Please design the top cover of a small tracked robot. Customers stand up to 9.1 kg of sensors on it, outdoors, and it has to keep rain out of the hull.

Measure from the middle of the hull's opening, which is 307 mm long and 206 mm wide. The flat deck round it reaches 174 mm back, 188 mm forward and 122 mm to each side. The deck has M2.5 nuts at 27.25, 81.75 and 136.25 mm fore and aft, 111 mm to each side, and at 161.5 mm fore and aft, in the middle and 76 mm to each side. Stop rings, 6 mm across and 1 mm thick, hold the cover off the deck at each nut; foam seals between.

A charge gauge, 14 x 44 mm, stands on top, 148 mm forward. Its M2 screws come from below at 67.5 and 85 mm to the left, and its 2 mm cable goes down at 97 mm. In the middle, 7 mm below the cover is free.

The top must stay flat for the load, so this is a plain sheet with flush screws: 338 x 242 x 1.5 mm, with 8 mm corners, inside the deck's flat on every side.

I choose 6061-T6 because the piece isn't bent and the hard temper resists dents. If all 90 N stood on one point in the middle, a plate resting on its rows of stop rings, 222 mm apart, would sag by about 0.165 × 90 × 222² / (69,000 × 1.5³) = 3.1 mm. That stays clear of the parts 7 mm below, but a heavy load is better spread.

Eighteen 2.8 mm holes, countersunk to 4.9 mm, follow the nuts. The countersink takes 1.05 mm of the thickness and leaves a 0.45 mm land.

The gauge gets two 2.5 mm holes, with a little play for its M2 screws, and a 4 mm hole for its cable. All three open into the hull, so the gauge is bedded in sealant all round and over its holes. The cover's screws get thread lock, which also closes their threads to rain. The outline and holes are cut by laser; the countersinks follow in a jig.

The part in build123d (millimetres):

```python
"""Lid."""

from build123d import *

SIDES = (-1, 1)  # right, left
CLEAR = {2: 2.3, 2.5: 2.8, 3: 3.4, 4: 4.5, 8: 8.3, 12: 12.3}
SINK = {2.5: 4.9, 3: 6.72}  # ISO 14581 and ISO 10642 heads
SHEET = 1.5
LID, LID_R, LID_X = (338, 242, SHEET), 8, 148
LID_ROW_Y = 111
LID_PITCH = 54.5
LID_END = 161.5
LID_END_PITCH = 76
LID_SIDE_SCREWS = [(LID_PITCH * (i - 2.5), s * LID_ROW_Y) for s in SIDES for i in range(6)]
LID_END_SCREWS = [(s * LID_END, LID_END_PITCH * i) for s in SIDES for i in (-1, 0, 1)]
LID_SCREWS = LID_SIDE_SCREWS + LID_END_SCREWS
GAUGE_AT = (296, 85)
GAUGE_SCREWS = (-17.5, 0)
GAUGE_LEAD = 12


def at_z(points, z):
    return [(*p, z) for p in points]


GAUGE_HOLES = [((GAUGE_AT[0] - LID_X, GAUGE_AT[1] + y), d) for y, d in ((GAUGE_SCREWS[0], CLEAR[2] + 0.2), (GAUGE_SCREWS[1], CLEAR[2] + 0.2), (GAUGE_LEAD, 4))]


def lid_outline():
    with BuildSketch() as outline:
        RectangleRounded(*LID[:2], LID_R)
        for point, d in GAUGE_HOLES:
            with Locations(point):
                Circle(d / 2, mode=Mode.SUBTRACT)
    return outline.sketch


with BuildPart() as lid:
    extrude(lid_outline(), LID[2])
    with Locations(at_z(LID_SCREWS, LID[2])):
        CounterSinkHole(CLEAR[2.5] / 2, SINK[2.5] / 2, LID[2], 90)

result = lid.part
```
